A robot's head is a face mask with a separate helmet on top. The ear disc on its left side also has to hold the two together.

Origin: centre of the flat seat on the head's side. Axes: out, up, forward.

- Seat: 90 mm across, split by the seam between helmet and mask 18 mm above centre.
- M3 threads: one in the helmet, 28 up; two in the mask, 16 down and 20 to either side.
- A 78 mm decorative cap snaps on last and hides the screws. Its three hooks stand on a 71.6 mm circle, spread to 73.2 mm and catch 8 mm behind its rim. They end 10 mm behind the rim.
- The cap comes off by hand tool for service, many times.
- Load: half of a light helmet while the head turns at 120°/s.
- Painted; dry halls; 20 a year.

The ear bridges the seam: one M3 screw goes into the helmet and two into the mask, through a 5 mm floor that keeps the halves in line. Around that floor stands a 96 mm ring, 16 mm high, so the screw heads lie inside a cup and the cap covers them.

The cup's bore is 72 mm, an easy fit for the hooks. A lead-in at the rim squeezes them inward. From 7.3 mm down, the bore widens at 45°, to 73.8 mm across at 8.2 mm, and there the hooks spring out and catch. Their ends stay 1 mm off the floor.

The ledge slopes because the cap must come off again. The hooks are square, and behind a square ledge they would lock for good: a lever would tear them before it pressed them inward. On the slope, their edges slide inward as the cap is levered off, by 0.6 mm each, from 73.2 mm across to the bore's 72 mm. The slope is 73.2 mm across at 7.9 mm below the rim, which leaves the seated hooks 0.1 mm of play.

That undercut would need a collapsing core in a mould. Sintering in PA12 makes it at no extra effort, and nylon stands repeated snapping.

A lug runs forward and down from the ring along the jaw, cut to stay 1 mm off the mask's skin and 0.5 mm off the edge of the seat.

The model, in FreeCAD:

```python
"""Left ear, drawn in its place on the robot: X points out, Z up and -Y forward, and the centre of the seat lies at (88, 26, 1739)."""

import math
import FreeCAD as App
import Part
from FreeCAD import Vector

X, Z = Vector(1, 0, 0), Vector(0, 0, 1)
SEAM = 1
CLEAR = {3: 3.4, 4: 4.5, 5: 5.5, 6: 6.6, 8: 9}


def rod(d, start, end):
    start, end = Vector(*start), Vector(*end)
    return Part.makeCylinder(d / 2, (end - start).Length, start, end - start)


def trimmed(solid, facets, inset=0):
    """The solid less what lies outside each facet (point, outward normal)."""
    for point, normal in facets:
        normal = Vector(*normal).normalize()
        outside = Part.makeBox(1200, 1200, 400, Vector(-600, -600, 0))
        outside.Placement = App.Placement(Vector(*point) - normal * inset, App.Rotation(Z, normal))
        solid = solid.cut(outside)
    return solid


def spline(points, start, end):
    """A cubic spline through points at parameters 0, 1, 2..., with the given derivatives at its ends."""
    last = len(points) - 1
    poles = [points[0], points[0] + start * (1 / 3), *points[1:-1], points[-1] - end * (1 / 3), points[-1]]
    # each inner point is a weighted mean of three poles; the poles settle quickly
    for _ in range(80):
        for j in range(2, last + 1):
            before = 1 / 4 if j == 2 else 1 / 6
            after = 1 / 4 if j == last else 1 / 6
            poles[j] = (points[j - 1] - poles[j - 1] * before - poles[j + 1] * after) * (1 / (1 - before - after))
    curve = Part.BSplineCurve()
    curve.buildFromPolesMultsKnots(poles, [4] + [1] * (last - 1) + [4], [float(k) for k in range(last + 1)], False, 3)
    return curve.toShape()


def section(z, x0, x1, y0, y1, n, mid):
    """The outline across Z at z: x0 to x1 wide at y = mid, y0 to y1 deep; n (behind, ahead) is 2 for an ellipse and more for a fuller shape."""
    x, half, edges = (x0 + x1) / 2, (x1 - x0) / 2, []
    for high, power in zip((y1 - mid, y0 - mid), n):
        fine = []
        for k in range(401):
            t = k * math.pi / 400
            rise = abs(math.sin(t)) ** (2 / power) if 0 < k < 400 else 0
            fine.append(Vector(x + half * math.copysign(abs(math.cos(t)) ** (2 / power), math.cos(t)), mid + high * rise, z))
        run = [0]
        for a, b in zip(fine, fine[1:]):
            run.append(run[-1] + (b - a).Length)
        points, i = [fine[0]], 0
        for k in range(1, 12):
            s = run[-1] * k / 12
            while run[i + 1] <= s:
                i += 1
            points.append(fine[i] + (fine[i + 1] - fine[i]) * ((s - run[i]) / (run[i + 1] - run[i])))
        points.append(fine[-1])
        way = Vector(0, math.copysign(run[-1] / 12, high), 0)
        edges.append(spline(points, way, way * -1))
    return Part.Wire(edges)


def even(rows, count):
    """Rows at even steps, on curves that pass through the given ones and never overshoot them."""
    steps = [math.hypot(b[0] - a[0], max(abs(v - u) for u, v in zip(a[1:5], b[1:5]))) for a, b in zip(rows, rows[1:])]
    rates = [[(v - u) / h for u, v in zip(a, b)] for a, b, h in zip(rows, rows[1:], steps)]
    slopes = [rates[0], *([2 * p * q / (p + q) if p * q > 0 else 0 for p, q in zip(a, b)] for a, b in zip(rates, rates[1:])), rates[-1]]
    out = []
    for i in range(count):
        s, k = i * sum(steps) / (count - 1), 0
        while k < len(steps) - 1 and s > steps[k]:
            s, k = s - steps[k], k + 1
        t, h = s / steps[k], steps[k]
        out.append([(1 + 2 * t) * (1 - t) ** 2 * a + t * (1 - t) ** 2 * h * p + t * t * (3 - 2 * t) * b + t * t * (t - 1) * h * q
                    for a, b, p, q in zip(rows[k], rows[k + 1], slopes[k], slopes[k + 1])])
    return out


def smooth(rows, n, inset=0, count=12):
    """A flowing solid along Z through rows (z, x0, x1, y0, y1, mid). With an inset it lies that far inside, and runs past both ends."""
    rows = even(rows, count)

    def slope(k, i):
        a, b = rows[max(k - 1, 0)], rows[min(k + 1, count - 1)]
        return (b[i] - a[i]) / (b[0] - a[0])

    rows = [[r[0], *(r[i] + inset * math.hypot(1, slope(k, i)) * (1 if i % 2 else -1) for i in range(1, 5)), r[5]] for k, r in enumerate(rows)]
    rows[0][0] -= 0.3 * inset
    rows[-1][0] += 0.3 * inset
    return Part.makeLoft([section(*r[:5], n, r[5]) for r in rows], True, False, False, 8)


def centred(rows, mid):
    """Rows (z, half width, y0, y1) of a symmetric body."""
    return [(z, -half, half, y0, y1, mid) for z, half, y0, y1 in rows]


LUG_T = 5
MASK_ROWS = centred([(1630, 60, -97, 60), (1660, 72, -105, 86), (1700, 80, -111, 108), (1737, 83, -113, 118), (1762, 84, -113, 120)], 4)
MASK_FACETS = [((0, -111, 1737), (0, -1, -0.08)), *(((s * 70, -40, 1680), (s * 0.86, -0.24, -0.45)) for s in (1, -1))]
EAR_Y, EAR_Z, EAR_SEAT, EAR_D, EAR_RISE = 26, 1739, 88, 96, 16
EAR_CAP_D = 78
EAR_BORE = 72
EAR_LEAD_IN = 1.2
CLIP_L = 8
CLIP_BARB = 0.6
EAR_LUG = [(-45, 1698), (-42, 1724), (-10, 1740), (16, 1692), (-28, 1692)]
EAR_SCREWS = [Vector(EAR_SEAT, EAR_Y + y, EAR_Z + z) for y, z in ((0, 28), (20, -16), (-20, -16))]


def mask_solid(inset=0):
    return trimmed(smooth(MASK_ROWS, (2.2, 2.2), inset, 8), MASK_FACETS, inset)


def make_left_ear():
    r = EAR_D / 2
    bore, groove, ledge = EAR_BORE / 2, CLIP_BARB + 0.3, EAR_RISE - CLIP_L + CLIP_BARB + 0.1  # the ledge slopes at 45 degrees from here, so that a lever frees the cap's square hooks
    profile = [(0, 0), (r, 0), (r, EAR_RISE - 6), (r - 5, EAR_RISE), (bore + EAR_LEAD_IN, EAR_RISE), (bore, EAR_RISE - 2 * EAR_LEAD_IN), (bore, ledge), (bore + groove, ledge - groove), (bore + groove, LUG_T), (0, LUG_T)]
    outline = Part.makePolygon([Vector(EAR_SEAT + h, EAR_Y + radius, EAR_Z) for radius, h in profile + profile[:1]])
    ear = Part.Face(outline).revolve(Vector(EAR_SEAT, EAR_Y, EAR_Z), X, 360)

    outline = Part.makePolygon([Vector(66, y, z) for y, z in EAR_LUG + EAR_LUG[:1]])
    lug = Part.Face(outline).extrude(X * (EAR_SEAT + 8 - 66)).cut(mask_solid(-SEAM))
    lug = lug.cut(rod(EAR_D - 5, (50, EAR_Y, EAR_Z), (EAR_SEAT, EAR_Y, EAR_Z)))
    lug = lug.cut(rod(EAR_CAP_D, (50, EAR_Y, EAR_Z), (120, EAR_Y, EAR_Z)))
    ear = ear.fuse(lug).removeSplitter()

    for spot in EAR_SCREWS:
        ear = ear.cut(Part.makeCylinder(CLEAR[3] / 2, LUG_T, spot, X))
    return ear.removeSplitter()


result = make_left_ear()
Part.show(result)
```
